Behind a hatch in the machine's left side we want several service controls on one mount. 200 machines a year.

Coordinates: x left from the middle, y rearward, z up. The hatch opening runs from y 138 to 316 and z 384 to 494, its panel's inner face at x 328. The hatch's latch reaches in to x 315.5, from y 208 to 256 and z 427 to 489. The floor plate, top at z 336, ends at x 315 and can be tapped. Keep x above 240, where a battery plug sits, and y between 137 and 380.

To mount: a charging socket for a 30 mm hole (42 mm cover), a main switch (46 mm across), a key switch and a pull knob (30 mm each), these three for 22 mm holes, and a fuse block. The block's 80 × 34 body passes through the mount, and two M4 screws hold it at 104 mm centres. The tallest stands 30 mm proud.

Pulling the charging plug may take 100 N. Damp air.

The controls need a flat face behind the opening, and the floor plate can carry it. An L-shaped plate with one bend is enough, laser-cut from 3 mm mild steel and powder coated.

The face stands at x 280. That leaves 48 mm to the side panel, and 35.5 mm to the hatch's latch, for knobs 30 mm tall, and 37 mm behind it for terminals. It is 184 mm wide and 162 mm high.

Charging socket, main switch and key switch sit in a row at z 414, with 16 mm between their rims for fingers. Pull knob and fuse block are above. The fuse block's screws go into M4 threads in the plate, so nobody has to reach behind.

A 100 N pull at the socket, 78 mm above the floor plate, bends the foot with 7.8 N m. The socket sits out beyond the front screw, so that screw's half of the foot, 105 mm of steel beside the hole, is taken to bear it all: 49 MPa, where mild steel yields at 235 MPa. Two M5 screws hold the foot from above.

The model, in build123d:

```python
"""Socket box."""

import math
from build123d import *

CUT = Mode.SUBTRACT
HALF = 330  # half the machine's width
SERVICE_X, SERVICE_Y, SERVICE_TOP, SERVICE_FOOT, SERVICE_SCREWS = 280, (140, 324), 498, 310, [(299, 190), (299, 312)]
CHARGE_AT, MAIN_AT, KEY_AT, RELEASE_AT, FUSE_STUDS = (170, 414), (230, 414), (284, 414), (160, 468), (80, 34, 24)
FLOOR_Z = 330
FLOOR_T = 6
FLOOR_TOP = FLOOR_Z + FLOOR_T
SHEET = 3
FUSE_BLOCK = (90, 44, 30, (245, 468))
CLEAR = {3: 3.4, 4: 4.5, 5: 5.5, 6: 6.6, 8: 9, 10: 10.5}


def beside(points, radii, shift):
    """A line with rounded corners, moved to its left by the shift."""
    spots = [Vector(p) for p in points]
    ways = [(b - a).normalized() for a, b in zip(spots, spots[1:])]
    pairs = list(zip([ways[0], *ways], [*ways, ways[-1]]))
    moved = [p + Vector(0, 0, 1).cross(a + b) * (shift / (1 + a.dot(b))) for p, (a, b) in zip(spots, pairs)]
    with BuildLine() as line:
        FilletPolyline(*moved, radius=[r - shift * math.copysign(1, a.cross(b).Z) for r, (a, b) in zip(radii, pairs[1:])])
    return line.edges(), moved[0], moved[-1]


def band(points, radii, right, left):
    """The band between two shifts of a line with rounded corners."""
    (low, a, b), (high, c, d) = beside(points, radii, right), beside(points, radii, left)
    return Face(Wire([*low, Edge.make_line(b, d), *high, Edge.make_line(c, a)]))


def folded(points, thickness, radius=None):
    """Section of a bent sheet: the points are the corners of its right-hand face, the radius is the inside one."""
    radius = radius or thickness
    turns = [(Vector(b) - Vector(a)).cross(Vector(c) - Vector(b)).Z for a, b, c in zip(points, points[1:], points[2:])]
    return band(points, [radius + thickness * (turn > 0) for turn in turns], 0, thickness)


def rounded(width, height, radius, centre=(0, 0)):
    with BuildSketch() as sketch:
        with Locations(centre):
            RectangleRounded(width, height, radius) if radius else Rectangle(width, height)
    return sketch.sketch


def drills(plane, spots, diameter, depth=None):
    """Cutters for round holes square to a plane: both ways from it, or to a depth under it."""
    return [plane.location * Solid.make_cylinder(diameter / 2, depth or 1400, Plane((*spot, -(depth or 700)))) for spot in spots]


def unit_ears(unit):
    width, _, _, (u, v) = unit
    return [(u - width / 2 - 7, v), (u + width / 2 + 7, v)]


(front, rear), back = SERVICE_Y, SERVICE_X - SHEET
with BuildPart() as box:
    extrude(Plane.XZ.offset(-front) * folded([(back, SERVICE_TOP), (back, FLOOR_TOP), (SERVICE_FOOT, FLOOR_TOP)], SHEET), amount=rear - front, dir=(0, 1, 0))
    extrude(Plane.YZ * rounded(FUSE_STUDS[0] + 1, FUSE_STUDS[1] + 1, 2, FUSE_BLOCK[3]), amount=HALF, mode=CUT)
    add(drills(Plane.YZ, [CHARGE_AT], 30.5) + drills(Plane.YZ, [MAIN_AT, KEY_AT, RELEASE_AT], 22.5) + drills(Plane.YZ, unit_ears(FUSE_BLOCK), 4), mode=CUT)
    add(drills(Plane.XY, SERVICE_SCREWS, CLEAR[5]), mode=CUT)

result = box.part
```
